This part carries the connectors at the top edge of a handheld fibre tester. Datum: case centre; x right, y to the top edge, z to the screen.

- Case: its halves meet at a seam at z 0. There the top wall is y 47 to 49; it leans in by 2° toward front and back. Openings 47 x 28 at x ±32.5 and 8.6 x 19 at x 0, widest at the seam, each side closing in by 3° from there. Slotted ribs at x −59, −5.4 and 57.3 stop the part at y 44.3, within z ±16.1. Lids close at y 50.5.
- Test port: x −32.5, z −2.5; M8 shank, collar hexagon 15 x 1.5, twisted by hand; with its cap it stands 15.8 above its seat. 50 N acts along its axis.
- Two more M8 ports: x −49 and −16, z 6.5.
- Lamp reflector 6 mm at z 4.2, sensor 5 mm at z −5, both x 0.
- Main board, z 7.2 to 8.8: screw holes (−28.5, 23.5), (5.5, 40.3); RJ45 15.3 x 13.3 at x 18.1, z 0.55; USB-C at x 32.6, z 5.6; card tongue 15.8 wide at x 47.7.

8,000 a year; dust, 1 m drops.

The cap has to fit under the lid: 50.5 − 15.8 = 34.7, so the ports sit on a floor at y 34 and the cap has 0.7 mm to spare. That makes the left side a sunk bay, open only at the top edge, to keep dirt from the fibre inside. With a lid open, though, a flat plate would let dust past: its face is at y 46.4 and the top wall's inner side at 47 at the seam, a slit of 0.6 mm at both ends of each wide opening. So a strip 3 mm wide beside each end rises to y 46.9 at z 0 and falls by 2° to 46.4 at z ±14, which leaves 0.1 mm.

I mould it in PC-ABS V0, as a 120 x 32 x 2 mm plate with the bay hanging from it. The ribs and the top wall trap the plate when the case closes. A hexagonal socket, 15.3 mm across flats, takes the twist of the test port, so its nut needn't.

Two lugs lie on the board's screen side and are screwed through it, which ties ports and board together before they enter the case. Their pilot holes run across the mould's pull and need slides.

An island fills the middle opening up to y 49 and holds lamp and sensor. A 1 mm recess round the USB-C opening lets the plug's body come closer.

CAD program (CadQuery, mm):

```python
"""Port panel. Its x is the case's x, its y the case's -z, its z the case's y."""

import math
import cadquery as cq

TOP = 49
WALL = 2
DRAFT = 2
SHUT_OFF = 3
RIB = 1.5
BOSS = 5
PILOT = 1.75
BAY_X, BAY = 32.5, (47, -14, 14)
LAMP_WINDOW, LAMP_Z, SENSOR_Z = (8.6, -9.5, 9.5), 4.2, -5
REFLECTOR_D = 6
PANEL, PANEL_BACK, PANEL_FACE, BAY_FLOOR = (120, 32), 44.4, 46.4, 34
OTDR_AT, OPM_AT, VFL_AT = (-BAY_X, -2.5), (-BAY_X - 16.5, 6.5), (-BAY_X + 16.5, 6.5)  # x, z
JACK_X, USB_X, CARD_X, CARD_TONGUE = 18.1, 32.6, 47.7, 15.8
DUST_STRIP = (3, 0.5)  # width, height at the seam
PANEL_SCREWS = [(-28.5, 23.5), (5.5, 40.3)]
HOST_JACK = (15.3, 13.3, 17.75)
SHANK_D = 8
COLLAR_L = 1.5
PORT_COLLAR = 15
BOARD_T = 1.6
BOARD_Z = 7.2


def level(z):
    return cq.Workplane("XY", origin=(0, 0, z))


def grown(size, by):
    return size[0] + 2 * by, size[1] + 2 * by


def window(width, z0, z1, r=2, grow=0):
    """An opening across the seam, where it is widest."""
    lean = math.tan(math.radians(SHUT_OFF))
    half = width / 2 + grow / math.cos(math.radians(SHUT_OFF))
    z0, z1 = z0 - grow, z1 + grow
    right = [(half + z0 * lean, z0), (half, 0), (half - z1 * lean, z1)]
    corners = right + [(-x, z) for x, z in right[::-1]]
    return cq.Sketch().polygon(corners + corners[:1]).vertices(">Y or <Y").fillet(r + grow)


def oblong(centre, size, r):
    sketch = cq.Sketch().rect(*size).vertices().fillet(r)
    return sketch.moved(cq.Location(cq.Vector(*centre, 0)))


def lug_holes(length):
    """Pilot holes in the panel's lugs, from the main board forward."""
    return [
        cq.Solid.makeCone(
            PILOT / 2 - 0.02,
            PILOT / 2 - 0.02 + length / 100,
            length,
            cq.Vector(x, -BOARD_Z - BOARD_T, y),
            cq.Vector(0, -1, 0),
        )
        for x, y in PANEL_SCREWS
    ]


width, z0, z1 = BAY
jack_z, parts_z = BOARD_Z - HOST_JACK[1] / 2, BOARD_Z - 1.6

panel = level(PANEL_BACK).placeSketch(oblong((0, 0), PANEL, 1)).extrude(PANEL_FACE - PANEL_BACK)
panel = panel.union(
    level(PANEL_FACE)
    .placeSketch(window(*LAMP_WINDOW, r=3.6, grow=-0.1))
    .extrude(TOP - PANEL_FACE, taper=1)
)
panel = panel.union(
    level(PANEL_BACK)
    .placeSketch(oblong((-BAY_X, 0), (width + 3.4, z1 - z0 + 3.4), 3.7))
    .extrude(BAY_FLOOR - WALL - PANEL_BACK, taper=1)
)
panel = panel.cut(
    level(PANEL_FACE)
    .placeSketch(oblong((-BAY_X, 0), (width, z1 - z0), 2))
    .extrude(BAY_FLOOR - PANEL_FACE, taper=1)
)
panel = panel.cut(
    level(BAY_FLOOR)
    .pushPoints([(x, -z) for x, z in (OTDR_AT, OPM_AT, VFL_AT)])
    .circle(SHANK_D / 2 + 0.1)
    .extrude(-WALL)
)

# Strips beside the ends of the wide openings follow the leaning top wall and keep dust out
strip, rise = DUST_STRIP
foot = rise / math.tan(math.radians(DRAFT))
for side in (-1, 1):
    for end in (-1, 1):
        x = side * BAY_X + end * (width / 2 + 0.1 + strip / 2)
        panel = panel.union(
            cq.Workplane("YZ", origin=(x - strip / 2, 0, 0))
            .polyline([(-foot, PANEL_FACE), (foot, PANEL_FACE), (0, PANEL_FACE + rise)])
            .close()
            .extrude(strip)
        )

# A socket keeps the port from turning
panel = panel.union(
    level(BAY_FLOOR)
    .pushPoints([(OTDR_AT[0], -OTDR_AT[1])])
    .polygon(6, (PORT_COLLAR + 2 * RIB) / math.cos(math.pi / 6))
    .pushPoints([(OTDR_AT[0], -OTDR_AT[1])])
    .polygon(6, (PORT_COLLAR + 0.3) / math.cos(math.pi / 6))
    .extrude(COLLAR_L)
)

# Two lugs are screwed to the main board
for (x, y), root in zip(PANEL_SCREWS, (BAY_FLOOR - WALL, PANEL_BACK)):
    panel = panel.union(
        level(root)
        .placeSketch(oblong((x, -BOARD_Z - BOARD_T - BOSS / 2), (BOSS, BOSS), 0.5))
        .extrude(y - BOSS / 2 - root, taper=0.5)
    )
for hole in lug_holes(BOSS):
    panel = panel.cut(cq.Workplane(obj=hole))

# Room for the USB-C plug's body, and openings for RJ45 jack, USB-C socket and the board's tongue with the microSD socket
panel = panel.cut(
    level(PANEL_FACE).placeSketch(oblong((USB_X, -parts_z), (15.4, 7.4), 1)).extrude(-1)
)
panel = panel.cut(
    level(PANEL_BACK)
    .placeSketch(
        oblong((JACK_X, -jack_z), grown(HOST_JACK, 0.2), 0.3),
        oblong((USB_X, -parts_z), (9.6, 3.9), 0.5),
        oblong((CARD_X, 0.1 - BOARD_Z), (CARD_TONGUE + 0.6, 3.8), 0.3),
    )
    .extrude(PANEL_FACE - PANEL_BACK)
)
for z, radius in ((LAMP_Z, REFLECTOR_D / 2 + 0.1), (SENSOR_Z, 2.6)):
    panel = panel.cut(
        level(TOP).center(0, -z).circle(radius).extrude(PANEL_BACK - TOP, taper=0.75)
    )

result = panel
```
